Turning this screw moves a tailstock's quill 45 mm without the screw itself shifting. Datum is its thrust collar's front face; minus is toward the work.

- Nut: brass, M10 x 1.5 left hand, 18 mm long. Its rear end is at 0 retracted and at -45 fully out, where at least 10 mm must be engaged.
- Tooling: retracted, a stuck centre's end lies at -54.5 mm and must be pushed 2 mm. The socket is 14.7 mm wide there.
- Thrust bush: 10 mm bore, from 2.5 to 9.5 mm, flange 18 mm.
- The collar turns inside a 19.5 mm bore.
- Handwheel hub: 10 H7 bore, ending at 24.4 mm; M6 set screw at 15.9 mm; then an 8.4 mm washer, 1.6 thick, and an M8 self-locking nut 9.2 high.

Thrust is 1,000 N, at most 3,200 N from a 5 Nm hand. Greased, some dust. Make 3,000 a year.

C45 is strong enough unhardened and cuts a clean thread; blackening protects it under grease. The thread is cut with the long end on a lathe centre, so the tip has a centre hole.

The thread reaches to -56.5 mm. That one length does two jobs: 11.5 mm is still in the nut at full travel, and the tip pushes a stuck centre 2 mm at retraction.

The collar is 17 mm across and 2.5 mm thick, which fills the space between nut and bush. Under thrust the weakest section is the 7.7 mm relief beside it: 3,200 N over 46.6 mm² is 69 MPa.

Behind the collar a 9.97 mm journal runs through the bush and hub. It ends 1 mm inside the hub, so the washer bears on the hub and not on the journal's shoulder. A flat 1.5 mm deep and 8 mm long lets the set screw carry torque and leaves room to set the end play. The M8 stud takes the pull of retraction.

The model, in build123d:

```python
"""Feed screw."""

from build123d import *

PLAY = 0.03  # running fits, off the shaft
EDGE = 0.5  # broken edges
CENTRE_HOLE_D, CENTRE_HOLE_L = 3.5, 3  # 60 degrees, for the lathe centre
FEED_D = 10
FEED_L, FEED_CHAMFER = 56.5, 1  # the tip pushes the centre out in the last 2 mm of retraction, a full-length shank in the last 4.5
FEED_RELIEF_D, FEED_RELIEF_L = 7.7, 3
COLLAR_D, COLLAR_T = 17, 2.5
FLAT_L, FLAT_DEPTH = 8, 1.5  # the set screw on it carries the torque
STUD_D = 8
STUD_L = 13
STUD_CHAMFER = 0.8
STUD_RELIEF_D, STUD_RELIEF_L = 6.2, 2
END_PLAY = 0.1  # set with the wheel nut, before the set screw is tightened
CAP_WASHER_T = 1.5
BUSH_L = 7
HUB_L = 16
HUB_RECESS_L = 3.2
SET_SCREW_Z = 7.5
HUB_Z = COLLAR_T + BUSH_L + EDGE + CAP_WASHER_T + END_PLAY - HUB_RECESS_L  # along the feed screw, from the collar's front
JOURNAL_END, FLAT_Z = HUB_Z + HUB_L - 1, HUB_Z + SET_SCREW_Z
UP = (Align.CENTER, Align.CENTER, Align.MIN)
DOWN = (Align.CENTER, Align.CENTER, Align.MAX)


def rim(part, d, z):
    """The round edge of that diameter at that height."""
    return [e for e in part.edges().filter_by(GeomType.CIRCLE) if abs(2 * e.radius - d) < 0.001 and abs(e.arc_center.Z - z) < 0.001]


with BuildPart() as screw:
    Cylinder(FEED_RELIEF_D / 2, FEED_RELIEF_L, align=DOWN)
    with Locations((0, 0, -FEED_L)):
        Cylinder(FEED_D / 2, FEED_L - FEED_RELIEF_L, align=UP)
    Cylinder(COLLAR_D / 2, COLLAR_T, align=UP)
    Cylinder((FEED_D - PLAY) / 2, JOURNAL_END, align=UP)
    with Locations((0, 0, JOURNAL_END + STUD_L)):
        Cylinder(STUD_RELIEF_D / 2, STUD_L, align=DOWN)
        Cylinder(STUD_D / 2, STUD_L - STUD_RELIEF_L, align=DOWN)
    chamfer(rim(screw, STUD_D, JOURNAL_END + STUD_L), STUD_CHAMFER)
    chamfer(rim(screw, FEED_D, -FEED_L), FEED_CHAMFER)
    chamfer(rim(screw, FEED_D - PLAY, JOURNAL_END) + rim(screw, COLLAR_D, 0) + rim(screw, COLLAR_D, COLLAR_T), EDGE)
    with Locations((0, 0, -FEED_L)):
        Cone(CENTRE_HOLE_D / 2, 0, CENTRE_HOLE_L, align=UP, mode=Mode.SUBTRACT)
    with Locations((FEED_D / 2, 0, FLAT_Z)):
        Box(2 * FLAT_DEPTH, FEED_D, FLAT_L, mode=Mode.SUBTRACT)

result = screw.part
```
